Design the mount for a piezo spray disc under a small water tank. It must hold the disc, let it vibrate at 110 kHz and keep the tank from leaking round it.

Measure from the underside of the tank's floor, on the spray axis. The robot's base lies 4.0 mm below, with a 10 mm spray hole. Between them is a round seat, 17.6 mm in diameter. The disc is 16 mm across and 0.7 thick, and its middle lies 2.0 below the floor. A 10 mm felt wick comes through an 11 mm opening in the floor and presses on the disc. Two 0.9 mm wires leave the disc on the base's side through a radial gap 2.4 wide. Water stands up to 63 mm high, in any direction. The disc is fitted by hand. 60,000 a year.

The disc needs a holder that seals yet doesn't clamp it hard, which points to pressed silicone.

The ring is 17.8 mm across, 0.1 mm oversize on each side of its seat. It is 4.8 mm high when free and is squeezed to 4.0 between tank and base. That 17% closes the joint against the tank's floor without any glue.

A groove at mid height, 16 mm across and 0.7 high, takes the disc's edge between two lips of about 2 mm. The bore is 13 mm while the ring is free, 2 mm wider than the tank's opening. Silicone keeps its volume and the seat holds it on the outside, so at 4.0 mm high the bore closes to about 11 mm, which matches that opening and lets the 10 mm wick through. A free bore of 11 mm would close to about 8: it would pinch the wick and bear on more of the disc. To fit the disc, the bore stretches from 13 to 16 mm, or 23%, which silicone takes; the ring comes off the mould's bead in the same way. A 2.4 mm slot in the lower lip lets the wires out.

CAD program (OpenSCAD, mm):

```openscad
// Atomiser ring, drawn free. Its face on the base is z = 0, and Z points to the tank.

$fn = 96;

PIEZO = [16, 0.7];  // mesh disc: diameter, thickness
PIEZO_RING = [17.8, 13, 4.8];  // outside, bore, height, all free; squeezed to 4.0 high, the bore closes to about 11
eps = 0.01;

d = PIEZO_RING[0];
bore = PIEZO_RING[1];
h = PIEZO_RING[2];
low = (h - PIEZO[1]) / 2;
high = (h + PIEZO[1]) / 2;

module ring() {
    difference() {
        rotate_extrude()
            polygon([
                [bore / 2, 0], [d / 2, 0], [d / 2, h], [bore / 2, h],
                [bore / 2, high], [PIEZO[0] / 2, high], [PIEZO[0] / 2, low], [bore / 2, low]
            ]);

        // for the disc's leads
        translate([0, -1.2, low])
            mirror([0, 0, 1])
                cube([d, 2.4, low + eps]);
    }
}

ring();
```
